- Outer panel for twelve 2 mm test sockets on a teaching robot, where pupils plug in their own circuits.
- Datum: panel centre on the robot's skin; x across, y up, z outward. The skin is a cone of 49 mm radius, leaning 1 degree.
- Contacts: 3.2 mm across, 7 mm long, standing on a circuit board whose face is at z -2.9. They sit at x ±4 and y ±3.5, ±10.5 and ±17.5.
- The board is 1.6 mm thick and has 2.4 mm holes at x 0, y ±14, for 2.2 x 6 mm thread-forming screws. Its edges, 9 mm either side, lie against the inside of the skin's wall.
- The wall's opening to be hidden: 11.6 wide at y 19.4, 15.8 wide at y -21.
- Plug sleeves are 4.5 mm across; allow 10 N by hand.
- Indoors, frequent handling.
- Yearly need: 2,000.

The strip has to hide the opening, guide the plugs and hold the board. It measures 17 x 45 mm, which covers the opening's widest end by 0.4 mm a side, inside the rounded corners. Its back is cut to the skin's cone so that it sits without a gap.

The face stands 3.2 mm proud and is 1.6 mm thick. Each socket has a collar, 1.4 mm high and 5.5 mm across, on which the plug's sleeve lands. The contacts end 0.5 mm below the collars' tops, so bare metal doesn't stand out.

Two 4.6 mm posts run back between the columns of contacts to the board at z -2.9. Screws through the board pull it and the strip together with the robot's wall between them, so nothing shows from outside.

ABS, injection moulded, suits the fine collars and matches a shell. The hollow back keeps the walls even, and everything draws straight along z.

The part in CadQuery (millimetres):

```python
"""Socket strip."""

from math import radians, tan
import cadquery as cq

THIN_WALL = 1.6
DRAFT = 1
ROOT_R = 0.5
SMALL_PILOT = 1.8
SMALL_BOSS_D = 4.6
BODY_D = 100
UNDERSIDE = 4
SHOULDER = 107
PORT_ANGLE, PORT_Z, PORT_PITCH, PORT_ROWS, PORT_SPAN = 140, 61, 7, 6, 8
STRIP_W, STRIP_H, STRIP_FACE, COLLAR_D, COLLAR_H = 17, 45, 3.2, 5.5, 1.4
PORT_DEPTH = 2.9
PORT_SCREW_SPAN = 28
CONTACT_D = 3.2
PORTS = [(column * PORT_SPAN / 2, (row - (PORT_ROWS - 1) / 2) * PORT_PITCH) for column in (1, -1) for row in range(PORT_ROWS)]


def slope(angle):
    return tan(radians(angle))


def radius(z):
    """Of the body's outside."""
    return BODY_D / 2 - (z - UNDERSIDE) * slope(DRAFT)


def bosses(points, root, tip, d, draft=DRAFT):
    """Drafted posts, or cored holes, d across at the tip."""
    height = abs(tip - root)
    post = cq.Solid.makeCone(
        d / 2 + height * slope(draft),
        d / 2,
        height,
        cq.Vector(0, 0, root),
        cq.Vector(0, 0, 1 if tip > root else -1),
    )
    return cq.Workplane("XY").pushPoints(points).eachpoint(lambda loc: post.moved(loc))


def holes(points, z0, z1, d, lead=0.4):
    """Upright holes, with a lead-in at the lower end."""
    bores = cq.Workplane("XY", origin=(0, 0, z0)).pushPoints(points).circle(d / 2).extrude(z1 - z0)
    return bores.union(bosses(points, z0, z0 + lead, d, 45))


def barrel(z0, z1):
    return cq.Solid.makeCone(radius(z0), radius(z1), z1 - z0, cq.Vector(0, 0, z0), cq.Vector(0, 0, 1))


PORT_PLACE = (
    cq.Location((0, 0, 0), (0, 0, 1), PORT_ANGLE)
    * cq.Location((radius(PORT_Z), 0, PORT_Z))
    * cq.Location((0, 0, 0), (0, 1, 0), -DRAFT)
    * cq.Location(cq.Plane.named("YZ"))
)
PORT_SCREWS = [(0, PORT_SCREW_SPAN / 2), (0, -PORT_SCREW_SPAN / 2)]


def strip_body(inset=0):
    outline = cq.Sketch().rect(STRIP_W - 2 * inset, STRIP_H - 2 * inset).vertices().fillet(2.5 - inset)
    return (
        cq.Workplane("XY", origin=(0, 0, -1))
        .placeSketch(outline)
        .extrude(STRIP_FACE + 1 - inset, taper=DRAFT)
        .faces(">Z")
        .edges()
        .fillet(ROOT_R)
    )


def make_socket_strip():
    """z points out of the body, y up."""
    return (
        strip_body()
        .cut(strip_body(THIN_WALL))
        .cut(cq.Workplane(obj=barrel(0, SHOULDER).moved(PORT_PLACE.inverse)))
        .union(bosses(PORTS, STRIP_FACE, STRIP_FACE + COLLAR_H, COLLAR_D, 10))
        .union(bosses(PORT_SCREWS, STRIP_FACE - THIN_WALL, -PORT_DEPTH, SMALL_BOSS_D))
        .cut(holes(PORT_SCREWS, -PORT_DEPTH, STRIP_FACE - 1.1, SMALL_PILOT, 0.3))
        .cut(holes(PORTS, STRIP_FACE - THIN_WALL, STRIP_FACE + COLLAR_H, CONTACT_D + 0.15, 0.3))
    )


result = make_socket_strip()
```
